A mobile robot's 22 kg battery, 290 x 660 x 84 mm, lies with its length across the vehicle on this tray, which bridges two 4 mm steel girders whose outer faces are 928 mm apart, and is welded to their top edges. For service the battery slides out lengthwise over one girder; in use a clamp at each end holds it with two M5 screws, 28 mm apart and 353 mm from the tray's middle, and its leads, all at one end, must drop to the bay below just beyond that end. The vehicle brakes across the battery's length at 1.5 m/s², in a dry, dusty hall; 100 trays are built a year.

The battery has to slide out endways, so the tray is a channel with open ends: 2 mm S235, laser cut, with two 30 mm sides folded up. Inside it is 296 mm wide, 3 mm of play on each side of the battery. The sides take the braking push of 22 x 1.5 = 33 N and stiffen the span.

Three windows of 200 x 170 lighten the floor. At the middle one, 50 mm of floor and one side remain at each edge. The battery's 216 N then bends the tray with about 32 N m, which makes some 32 MPa.

A window of 240 x 60 beyond each battery end lets the leads down, whichever way round the tray is welded in. Between it and the battery the floor stays whole for the clamps, whose M5 clinch nuts sit in 6.4 mm holes: 2 mm of sheet is too thin for a useful M5 thread.

The model, in CadQuery:

```python
"""Battery tray. A channel from girder to girder; the leads drop through one of the two windows at its ends."""

import cadquery as cq

PLATE = 4
GIRDER_Y = 460
BATTERY = (290, 660, 84)
TRAY_T = 2
TRAY_H = 30
TRAY_PLAY = 3
TRAY_WINDOWS = {(240, 60): (-410, 410), (200, 170): (-210, 0, 210)}  # size: places along y
CLAMP_Y = BATTERY[1] / 2 + 1
CLAMP_SCREW = (28, 22)
CLINCH_HOLE = {3: 4.2, 4: 5.4, 5: 6.4}
BOTH = (-1, 1)
UP = (True, True, False)


def trough(width, length, height, r):
    """A block that stands on the plane, with its two long lower edges rounded."""
    return cq.Workplane("XY").box(width, length, height, centered=UP).edges("|Y and <Z").fillet(r)


def opposite(spots):
    """The spots, and the same after half a turn."""
    return [(s * x, s * y) for s in (1, -1) for x, y in spots]


CLAMP_SPOTS = [(s * CLAMP_SCREW[0] / 2, CLAMP_Y + CLAMP_SCREW[1]) for s in BOTH]

x = BATTERY[0] / 2 + TRAY_PLAY + TRAY_T
length = 2 * (GIRDER_Y + PLATE)
inside = trough(2 * (x - TRAY_T), length, TRAY_H, TRAY_T).translate((0, 0, TRAY_T))
tray = trough(2 * x, length, TRAY_H, 2 * TRAY_T).cut(inside)

for size, places in TRAY_WINDOWS.items():
    window = cq.Workplane("XY").box(*size, TRAY_T, centered=UP).edges("|Z").fillet(20)
    for y in places:
        tray = tray.cut(window.translate((0, y, 0)))

tray = tray.cut(
    cq.Workplane("XY").pushPoints(opposite(CLAMP_SPOTS)).circle(CLINCH_HOLE[5] / 2).extrude(TRAY_T)
)

result = tray
```
